A live-catch rat trap is a mesh tunnel that needs a floor. This part is the floor, and it also holds the tunnel's lower edges together. 3,000 a year.

Heights are from the tunnel's underside, lengths from its front edge.

- The mesh, 0.5 mm thick, ends at each side in an upturned edge 8.5 mm high and 275 mm long; the outer faces of the two are 129 mm apart. Beside each edge is a free trough 6.2 mm wide.
- A third such edge, 105.5 mm long and centred, closes the rear; its outer face is 275.2 mm back. Its trough is 11 mm wide, and it is upright only above a height of 6 mm; below that it curves forward.
- All three must be held for good, from outside, once the tunnel is in place.
- A door lip 123 mm wide hangs with its inner face 14.3 mm ahead of the front edge and its lower edge 4 mm up. The floor must reach behind it and leave no gap over 12 mm.
- The trap is carried with a 500 g rat inside, and is hosed down.
- Floor space: 150 x 330 mm.

The floor has to grip three upturned edges and stop just behind the door's lip. A tray does both: 130 x 290 mm in 0.5 mm galvanised DX51D, laser cut and bent on a press brake.

The side rims stand 10 mm high, against the mesh's edges. Their tops carry 4 mm hems, folded inward after the tunnel is in, until the tip grips the single layer of mesh. The rear rim has the same hem over the 105.5 mm of its edge. A 5 N rat on two 275 mm seams loads them with only 0.009 N/mm, so a folded seam is enough and the zinc isn't burnt by welding.

The front rim is plain and 9 mm high, so the door's lip overlaps it by 4.5 mm. Tabs 14 mm long lap round the corners outside the end rims, and stand 0.5 mm clear of the lip. The floor alone weighs 130 x 290 x 0.5 mm x 7.85 g/cm³ = 148 g, which speaks against thicker sheet.

CAD program (FreeCAD, mm):

```python
"""Base. The origin is the middle of its underside, with the rear at +y; the tunnel's underside is at z = 0.5 and its front edge at y = -131.2."""

import FreeCAD as App
import Part
from FreeCAD import Vector
from math import asin, cos, degrees, radians, sin, tan

T = 0.5                     # galvanised sheet, plain or pierced
BEND_R = 0.5                # inside radius of bends and hems; tighter would craze the zinc
RELIEF = 0.5                # flat left between a bend and a notch
BASE_W, RIM_H = 130, 10
BASE_L = 290
TAB_L, TAB_H = 14, 7.5      # corner laps
CORNER_GAP = 2
SEAM_HEM = 4                # floor seam: the mesh turns out and up inside the rim, which is hemmed over it
ROOF_X, ROOF_Z = 38, 90
SLOPE = 15.3                # walls off upright
SKIRT_X = 57.8              # their upright feet leave a gutter, in which the floor seam is folded and pinched
HEM_INSET = 3               # hems and flanges stop short of the corners

O, X, Y, Z = Vector(0, 0, 0), Vector(1, 0, 0), Vector(0, 1, 0), Vector(0, 0, 1)


def sind(angle):
    return sin(radians(angle))


def cosd(angle):
    return cos(radians(angle))


def tand(angle):
    return tan(radians(angle))


def pinched(leg, gap=T):
    """A hem, closed until its tip grips one layer of mesh."""
    return [(180 + degrees(asin((2 * BEND_R - gap) / leg)), MID_R), leg]


MID_R, OUT_R = BEND_R + T / 2, BEND_R + T
WALL_L = (SKIRT_X - ROOF_X - OUT_R) / sind(SLOPE)
KNEE_Z = ROOF_Z - OUT_R - WALL_L * cosd(SLOPE)
WALL_X, WALL_Z = ROOF_X + OUT_R * cosd(SLOPE), ROOF_Z - OUT_R * (1 - sind(SLOPE))
PANEL_INSET = T + OUT_R + RELIEF
PANEL_X = WALL_X + (WALL_Z - KNEE_Z) * tand(SLOPE) - PANEL_INSET / cosd(SLOPE)
REAR_SEAM_X = PANEL_X - HEM_INSET
RIM = [(90, MID_R), RIM_H - 2 * OUT_R]
SIDE_RIM = [BASE_W / 2 - OUT_R, *RIM]
END_RIM = [BASE_L / 2 - T - OUT_R, *RIM]
SIDE_SEAM, REAR_SEAM = pinched(SEAM_HEM), pinched(SEAM_HEM, 1.5 * T)   # the rear one meets its gutter on the curve
TAB = [CORNER_GAP - OUT_R, (90, MID_R), TAB_L - OUT_R]


def run(origin, u, v, start, heading, *steps):
    """The section of a sheet whose middle follows straights (a length) and bends (degrees to the left, radius)."""
    x, y = start
    right, left = [], []    # each step's edge on either face

    def faces_at(x, y, heading):
        dx, dy = T / 2 * sind(heading), T / 2 * cosd(heading)
        return origin + u * (x + dx) + v * (y - dy), origin + u * (x - dx) + v * (y + dy)

    def edge(bend, first, middle, last):
        curve = Part.Arc(first, middle, last) if bend else Part.LineSegment(first, last)
        return curve.toShape()

    first_right, first_left = faces_at(x, y, heading)
    for step in steps:
        stations = [faces_at(x, y, heading)]
        bend = isinstance(step, tuple)
        if bend:
            angle, radius = step
            cx, cy = x - radius * sind(heading), y + radius * cosd(heading)
        for _ in range(2):
            if bend:
                heading += angle / 2
                x, y = cx + radius * sind(heading), cy - radius * cosd(heading)
            else:
                x, y = x + step / 2 * cosd(heading), y + step / 2 * sind(heading)
            stations.append(faces_at(x, y, heading))
        right.append(edge(bend, *[station[0] for station in stations]))
        left = [edge(bend, *[station[1] for station in reversed(stations)]), *left]

    last_right, last_left = faces_at(x, y, heading)
    tip = Part.LineSegment(last_right, last_left).toShape()
    root = Part.LineSegment(first_left, first_right).toShape()
    return Part.Face(Part.Wire([*right, tip, *left, root]))


side_hem = SIDE_SEAM
rear_hem = REAR_SEAM

# floor and side rim, hemmed over the body's edge
side_y = BASE_L / 2 - CORNER_GAP
side = run(Y * -side_y, X, Z, (0, T / 2), 0, *SIDE_RIM, *side_hem).extrude(Y * (2 * side_y))

# end rim
end_x = BASE_W / 2 - CORNER_GAP
end = run(X * -end_x, Y, Z, (0, T / 2), 0, *END_RIM).extrude(X * (2 * end_x))

# corner lap
lap = run(
    Z * (OUT_R + RELIEF), X, Y,
    (BASE_W / 2 - T / 2, BASE_L / 2 - CORNER_GAP), 90, *TAB,
).extrude(Z * (TAB_H - RELIEF))
laps = [lap, lap.mirror(O, X)]
laps += [rear_lap.mirror(O, Y) for rear_lap in laps]

# hem over the rear wall's edge
hem = run(
    X * -REAR_SEAM_X, Y, Z, (BASE_L / 2 - T - OUT_R + MID_R, RIM_H - OUT_R), 90, *rear_hem
).extrude(X * (2 * REAR_SEAM_X))

result = side.multiFuse([side.mirror(O, X), end, end.mirror(O, Y), *laps, hem]).removeSplitter()
Part.show(result)
```
